The battery of a rental robot goes in from below, through the robot's 3 mm bottom plate. This part closes the opening and carries the pack.

Measured from the opening's centre, x across and y rearward:

- Opening: 143 mm wide, y -70 to +70, then 116 mm wide back to y = 91 for the battery's plug and lead.
- Pack: 140 × 120 mm, 2.6 kg. Its underside is level with the plate's. Foam above presses it down.
- M4 threads above the plate at (±84, ±40), reached through clearance holes.
- Two round nuts, 7.9 mm in diameter, stand 2 mm below the plate at (±84, 0).
- The plate's underside is 44 mm above the floor; nothing may hang below 38 mm.
- It meets wet floors and scrapes, and is removed on site with a hand key.
- 2,000 are needed a year.

There are only 6 mm under the plate, and screw heads need about 2 mm of them. So the hatch is flat 2 mm DC01 sheet, laser cut without a bend and powder coated against wet floors.

It is stiff enough flat. Taking the pack's 26 N as a point load between screws 168 mm apart, on a strip 152 mm wide, it sags 0.12 mm. The foam's push adds to that, but the foam follows the sag.

The main plate is 186 × 152 mm and overlaps the opening by 6 mm at the front. A rear tongue 128 mm wide runs to y = 97 and covers the lead's bay with the same lap. All corners have a radius of 6 mm.

Four 4.5 mm holes take the screws. Two 9 mm holes slip over the nuts already standing under the plate. These place the hatch while the first screw is started, and the nuts end flush with the sheet.

The model, in build123d:

```python
"""Battery hatch. Carries the battery, and presses it up against the foam; the two round nuts under the plate locate it."""

import math
from build123d import *

SHEET_T = 2
COVER_SCREW_X = 84
COVER_SCREWS = [(s * COVER_SCREW_X, 0) for s in (-1, 1)]
HATCH, HATCH_SCREWS = (186, 152), [(x, y) for y in (-40, 40) for x, _ in COVER_SCREWS]
LEAD_BAY, HATCH_LAP = (58, 91), 6
CLEAR = {3: 3.4, 4: 4.5, 5: 5.5, 6: 6.6, 8: 9}
Z = Vector(0, 0, 1)
STANDING = (Align.CENTER, Align.CENTER, Align.MIN)


def facing(at, way, across=None):
    """The place at a point whose z points this way."""
    return Plane(at, x_dir=across, z_dir=way).location


def tan(degrees):
    return math.tan(math.radians(degrees))


def rounds(points, way, d, length, mode=Mode.ADD, draft=0):
    """Round bosses that run this way from each point, and grow by their draft."""
    with Locations(*[facing(p, way) for p in points]):
        if draft:
            Cone(d / 2, d / 2 + length * tan(draft), length, align=STANDING, mode=mode)
        else:
            Cylinder(d / 2, length, align=STANDING, mode=mode)


def holes(points, way, d, depth, draft=0):
    rounds(points, way, d, depth, Mode.SUBTRACT, draft)


def level(points, z):
    return [(x, y, z) for x, y in points]


def outline(points, radius=0):
    """A polygon, with all its corners rounded."""
    with BuildSketch() as sketch:
        with BuildLine():
            Polyline(*points, close=True)
        make_face()
        if radius:
            fillet(sketch.vertices(), radius)
    face = sketch.face()
    return face if face.normal_at().Z > 0 else -face


def mirrored(points):
    """The right half of an outline, and its left half."""
    return [*points, *[(-x, y) for x, y in reversed(points)]]


def with_lead_bay(width, length, lap):
    """The battery's plan, drawn out rearward under its plug and the loop of its lead."""
    x, y = LEAD_BAY
    return outline(mirrored([(width / 2, -length / 2), (width / 2, length / 2), (x + lap, length / 2), (x + lap, y + lap)]), 6)


with BuildPart() as hatch:
    extrude(with_lead_bay(*HATCH, HATCH_LAP), SHEET_T)
    holes(level(HATCH_SCREWS, 0), Z, CLEAR[4], SHEET_T)
    holes(level(COVER_SCREWS, 0), Z, 9, SHEET_T)

result = hatch.part
```
